A door latch needs a permanent pivot between its lever and its claw. Both are channels of 1.2 mm sheet, one inside the other, and the pivot crosses them. Widths are centred on the latch's middle:

- lever: 27.6 mm outside, holes 3.1 mm
- claw: 28.6 mm inside, 31 mm outside, upper hole 3.1 mm, lower hole 2.3 mm

The claw must still turn freely on the lever after fitting, with its 0.5 mm of play on each side intact. The pivot is put in from above at the bench and never comes out again.

It passes a pull of up to 145 N from claw to lever, shared by the two sides. When the latch shuts, it also lands across the two edges of a fixed bracket, 24.8 mm wide outside, with about 90 N. Users wipe the latch with water and neutral detergent. Plan for 4,000 a year.

Closing a plain rivet over two thin flanks would squeeze them together, use up the 0.5 mm of play and clamp the lever. This one has a shoulder. The 3 mm shank is 29.8 mm long, from the claw's upper outside face to its lower inside face. Only a 2.2 mm tenon goes on through the lower flank, and the lower head is formed against that flank with the shoulder behind it. The claw keeps its width.

The blank is cold headed from 304 stainless, which is soft enough to rivet and stands wet wiping. The upper head is 5 mm across over a 3.1 mm hole. The set head is 3.6 mm over a 2.3 mm hole. Both are domed, as hands pass them.

Each side carries 72 N between flanks whose middles are 1.7 mm apart: 72 x 1.7 / 2.65 mm³ = 46 MPa in the shank. The full 3 mm diameter also covers both edges of the bracket, where the rivet lands.

CAD program (FreeCAD, mm):

```python
"""Claw rivet. As set with tenon = 0, or else the blank with a tenon of the length given there.

Z points up from the claw's upper outside face, 15.5 above the latch's middle.
"""

import FreeCAD as App
import Part
from FreeCAD import Vector

LATCH_T = 1.2
CLAW_W = 31
RIVET_D, RIVET_L, RIVET_HEAD = 3, CLAW_W - LATCH_T, (5, 1.3)
TENON_D, SET_HEAD = 2.2, (3.6, 0.8)     # the claw's lower flank is riveted against the rivet's shoulder

DOWN = Vector(0, 0, -1)

tenon = 0

head = Part.makeCylinder(RIVET_HEAD[0] / 2, RIVET_HEAD[1])
rim = [e for e in head.Edges if e.CenterOfMass.z > RIVET_HEAD[1] - 0.01]
head = head.makeFillet(RIVET_HEAD[1] - 0.2, rim)

shank = Part.makeCylinder(RIVET_D / 2, RIVET_L, Vector(0, 0, 0), DOWN)
tip = Part.makeCylinder(TENON_D / 2, tenon or LATCH_T, Vector(0, 0, -RIVET_L), DOWN)
rivet = head.multiFuse([shank, tip])

if not tenon:
    set_head = Part.makeCylinder(SET_HEAD[0] / 2, SET_HEAD[1], Vector(0, 0, -CLAW_W), DOWN)
    rim = [e for e in set_head.Edges if e.CenterOfMass.z < -CLAW_W - SET_HEAD[1] + 0.01]
    rivet = rivet.fuse(set_head.makeFillet(SET_HEAD[1] - 0.2, rim))

result = rivet.removeSplitter()
Part.show(result)
```
